Needed: 360 links a year, six for each probe. Each connects a sliding star on the probe's rod to a wheel axle, and folds with the leg.

Let x = 0 be the pivot on the slider and x = 53 the axle.

- Slider end: a lug 14.5 wide over its bushes, whose corners reach 9.4 mm from the pivot. The 4 mm pin has a grip of 26 and stays still in the link.
- Axle end: the link turns on a fixed 4 mm axle in two pressed flanged bushes, with 5.5 H7 seats, bodies 3.25 long and flanges 0.75 thick. It straddles a wheel 34 across and 15.5 wide over its spacers. The partner link's fork outside it is 27.7 wide.
- In narrow ducts the face toward the rod squeezes a rubber cushion, between x 13 and 23, with up to 300 N.

It runs wet, among silt.

The fork outside allows 27.7 mm, less two bush flanges of 0.75, so a width of 26 leaves 0.2 mm of play and also suits the pin's grip. The link is one milled plate of 7075-T6, 8 mm thick with round ends, its holes finished in a jig.

The cushion decides the middle. The slider slot ends at x 10 and the wheel slot begins at x 33.5, so an unbroken web lies where the rubber bears. With 300 N at x 18, the moment at the wheel slot's root is 300 × 18/53 × 19.5 = 2.0 N·m. The two cheeks there, each 5.15 × 8, see about 18 MPa.

The slots are 14.7 and 15.7 wide, each 0.2 mm over what stands in it, with R2.2 corners. The slider end has a plain 4 mm hole. The axle end has 5.5 mm seats, which leave 1.25 mm of wall round the bushes.

CAD program (FreeCAD, mm):

```python
"""Outer link."""

import FreeCAD as App
import Part
from FreeCAD import Vector

EDGE = 0.5  # radius of the corners at the slots' mouths
LEAD_IN = 0.3  # chamfer of seats and pins
LINK_L = 53
LINK_T = 8
LINK_W = 26
SLOT_R = 2.2
LUG_SLOT_W, LUG_SLOT_L, WHEEL_SLOT_W, WHEEL_SLOT_L = 14.7, 10, 15.7, 19.5
PIN_D = 4
BUSH_SEAT_D = 5.5  # H7; the bush is oversize


def seat_hole(diameter, depth, mouth, direction):
    r = diameter / 2
    lead_in = Part.makeCone(r + LEAD_IN, r, LEAD_IN, mouth, direction)
    bore = Part.makeCylinder(r, depth - LEAD_IN, mouth + direction * LEAD_IN, direction)
    return lead_in.fuse(bore)


def link_plan(knee_w):
    """A link seen on its face: forked at the pivot for the lug, and at the knee for the wheel."""
    tip = LINK_T / 2
    side = [(LUG_SLOT_L, LUG_SLOT_W / 2, SLOT_R), (-tip, LUG_SLOT_W / 2, EDGE), (-tip, LINK_W / 2, 0)]
    side += [(LINK_L + tip, knee_w / 2, 0)]
    side += [(LINK_L + tip, WHEEL_SLOT_W / 2, EDGE)]
    side += [(LINK_L - WHEEL_SLOT_L, WHEEL_SLOT_W / 2, SLOT_R)]
    corners = [(x, -y, r) for x, y, r in side] + side[::-1]
    points = [Vector(x, y, -LINK_T) for x, y, r in corners]
    plan = Part.Face(Part.makePolygon(points + points[:1])).extrude(Vector(0, 0, 2 * LINK_T))
    for radius in (SLOT_R, EDGE):
        places = [Vector(x, y, 0) for x, y, r in corners if r == radius]
        edges = [e for e in plan.Edges if any(e.CenterOfMass.distanceToPoint(p) < 1e-4 for p in places)]
        plan = plan.makeFillet(radius, edges)
    return plan


def link_sides(x, width):
    return [(Vector(x, s * width / 2, 0), Vector(0, -s, 0)) for s in (-1, 1)]


knee_w = LINK_W
knee_hole = BUSH_SEAT_D

r = LINK_T / 2
y = -knee_w
profile = Part.Wire([
    Part.LineSegment(Vector(0, y, -r), Vector(LINK_L, y, -r)).toShape(),
    Part.Arc(Vector(LINK_L, y, -r), Vector(LINK_L + r, y, 0), Vector(LINK_L, y, r)).toShape(),
    Part.LineSegment(Vector(LINK_L, y, r), Vector(0, y, r)).toShape(),
    Part.Arc(Vector(0, y, r), Vector(-r, y, 0), Vector(0, y, -r)).toShape(),
])
link = Part.Face(profile).extrude(Vector(0, 2 * knee_w, 0))
link = link.common(link_plan(knee_w)).removeSplitter()
for mouth, direction in link_sides(0, LINK_W):
    link = link.cut(seat_hole(PIN_D, LINK_W / 2, mouth, direction))
for mouth, direction in link_sides(LINK_L, knee_w):
    link = link.cut(seat_hole(knee_hole, knee_w / 2, mouth, direction))

result = link.removeSplitter()
Part.show(result)
```
